The yoke is the middle link of a two-axis camera gimbal: it rolls about X and carries the boom's pitch axis, Y, and both cross at the datum. Inside it sits a 52 × 18 mm pitch motor, base at y −28, with an 11.98 mm spigot and four M3 threads on a 20 mm circle; opposite, a 10 × 19 × 5 mm bearing has its inner face at y 25.5, and a cap with two M2 screws, 26 mm apart along X, holds it in. The pitch drive, 51 mm long with its shaft end, must go in from above. The roll motor's bell bolts on at x 32, with a 7.98 mm spigot and four M3 threads on a 17 mm circle, and at x −43 a hollow axle screws in, M10 × 0.5 behind a 10.49 mm pilot. An encoder board with holes 26 mm apart sits 7 mm behind the pitch motor's base, and one plugged lead passes beside the bearing. A hand push puts 306 N along Y; ten a year.

Four interfaces must lie on two true axes, and the pitch motor needs to lose heat, so the yoke is a closed ring milled from 6061-T6. Each motor's pilot is reamed in one set-up with the seat opposite.

The ring is 23 mm high. The motors' bars are 4 mm thick; the bearing's and the axle's are 6 mm, for the 5 mm seat with its 1 mm lip and for the pilot and thread. Between near and far bar the opening measures 52.5 mm, which leaves 1.5 mm to lower the pitch drive in. The front bar clears the motor by 2 mm.

Four 4 mm holes in the rear bar let a key reach the roll motor's screws. Two 7 mm holes flank the bearing, one of them for the lead.

The near bar has 11 mm of height left at its pilot. Over 58 mm, simply supported, 306 N gives about 150 MPa, some 0.6 of yield.

The part in FreeCAD (millimetres):

```python
"""Yoke."""

import math
import FreeCAD as App
import Part
from FreeCAD import Vector

M3_CLEAR = 3.4
SINK_D = 6.8  # for ISO 10642 M3
BASE_HOLES, BELL_HOLES = 20, 17  # four M3 on each circle
BASE_PILOT = 12
BELL_PILOT = 8
YOKE_H, YOKE_T, YOKE_CORNER, YOKE_FILLET = 23, 4, 2, 4.5
YOKE_FRONT, YOKE_REAR, YOKE_NEAR, YOKE_FAR, YOKE_NOSE = 32, -43, -28, 24.5, 15
BEARING_BORE = 10
BEARING_D = 19
BEARING_W = 5
BEARING_LIP = 1
LIP_D = 17
BEARING_WALL, LEAD_IN = BEARING_LIP + BEARING_W, 0.4
YOKE_OUTLINE = [(YOKE_FRONT, YOKE_NEAR - YOKE_T), (-YOKE_FRONT, YOKE_NEAR - YOKE_T), (YOKE_REAR, -YOKE_NOSE), (YOKE_REAR, YOKE_NOSE),
                (-YOKE_FRONT, YOKE_FAR + BEARING_WALL), (YOKE_FRONT, YOKE_FAR + BEARING_WALL)]
YOKE_OPENING = [(YOKE_FRONT - YOKE_T, YOKE_NEAR), (YOKE_FRONT - YOKE_T, YOKE_FAR), (-YOKE_FRONT, YOKE_FAR), (YOKE_REAR + BEARING_WALL, YOKE_NOSE + 2.5),
                (YOKE_REAR + BEARING_WALL, -YOKE_NOSE - 3), (1.5 - YOKE_FRONT, YOKE_NEAR)]
ENCODER_BOSS, ENCODER_BOSS_D = 3, 5
KEY_WAY_D = 4
GYRO_WAY = 22
GYRO_WAY_D = 7
PILOT_D = 10.5
PILOT_DEPTH = 2
PITCH_BEARING = YOKE_FAR + BEARING_LIP
CAP_SCREWS = 26
ENCODER_SCREWS = 26
SIDES = (-1, 1)
X = Vector(1, 0, 0)
Y = Vector(0, 1, 0)


def prism(outline, radius):
    """An outline with rounded corners, as high as the yoke and centred on z = 0."""
    points = [Vector(x, y, -YOKE_H / 2) for x, y in outline]
    solid = Part.Face(Part.makePolygon(points + points[:1])).extrude(Vector(0, 0, YOKE_H))
    corners = [e for e in solid.Edges if e.BoundBox.ZLength > YOKE_H / 2]
    return solid.makeFillet(radius, corners)


def rod(at, way, d, length):
    return Part.makeCylinder(d / 2, length, at, way)


def cone(at, way, d0, d1, length):
    return Part.makeCone(d0 / 2, d1 / 2, length, at, way)


def sunk_hole(at, way, depth):
    """Clearance for a countersunk M3 screw, from the face that takes its head."""
    return [rod(at, way, M3_CLEAR, depth),
            cone(at, way, SINK_D, M3_CLEAR, (SINK_D - M3_CLEAR) / 2)]


def square(circle):
    """Four points at 45 degrees on a bolt circle."""
    a = circle / 2 * math.sqrt(0.5)
    return [(a, a), (-a, a), (-a, -a), (a, -a)]


def motor_mount(at, way, across):
    """Encoder bosses, and the reamed pilot and screw holes for a gimbal motor's base; way points into the wall."""
    up = way.cross(across)
    back = at + way * YOKE_T
    bosses, cuts = [], []
    for s in SIDES:
        aside = across * (s * ENCODER_SCREWS / 2)
        bosses.append(rod(back + aside, way, ENCODER_BOSS_D, ENCODER_BOSS))
        cuts.append(rod(at + aside, way, 2, YOKE_T + ENCODER_BOSS))
    cuts.append(rod(at, way, BASE_PILOT, YOKE_T))
    for u, v in square(BASE_HOLES):
        cuts += sunk_hole(back + across * u + up * v, way * -1, YOKE_T)
    return bosses, cuts


def bearing_seat(at, way, across):
    """Seat for a 6800 bearing, from the shoulder outward, and the threads of its cap."""
    mouth = at + way * BEARING_W
    inward = way * -1
    cuts = [rod(at, way, BEARING_D, BEARING_W),
            cone(mouth, inward, BEARING_D + 2 * LEAD_IN, BEARING_D, LEAD_IN),
            rod(at, inward, LIP_D, BEARING_LIP)]
    for s in SIDES:
        cuts.append(rod(mouth + across * (s * CAP_SCREWS / 2), inward, 2, BEARING_WALL))
    return cuts


front = YOKE_FRONT - YOKE_T
yoke = prism(YOKE_OUTLINE, YOKE_CORNER).cut(prism(YOKE_OPENING, YOKE_FILLET))

# Near bar: pitch motor. Far bar: bearing, and two holes, the rear one for the gyro's lead
bosses, cuts = motor_mount(Vector(0, YOKE_NEAR, 0), Y * -1, X)
cuts += bearing_seat(Vector(0, PITCH_BEARING, 0), Y, X)
for s in SIDES:
    cuts.append(rod(Vector(s * GYRO_WAY, YOKE_FAR - 1, 0), Y, GYRO_WAY_D, BEARING_WALL + 1))

# Front bar: the roll motor's bell; its screws are reached through the rear bar
cuts.append(rod(Vector(front, 0, 0), X, BELL_PILOT, YOKE_T))
for y, z in square(BELL_HOLES):
    cuts.append(rod(Vector(front, y, z), X, M3_CLEAR, YOKE_T))
    cuts.append(rod(Vector(YOKE_REAR, y, z), X, KEY_WAY_D, BEARING_WALL))

# Rear bar: pilot and thread of the roll axle
cuts.append(rod(Vector(YOKE_REAR, 0, 0), X, PILOT_D, PILOT_DEPTH))
cuts.append(rod(Vector(YOKE_REAR, 0, 0), X, BEARING_BORE, BEARING_WALL))

for boss in bosses:
    yoke = yoke.fuse(boss)
for tool in cuts:
    yoke = yoke.cut(tool)

result = yoke.removeSplitter()
Part.show(result)
```
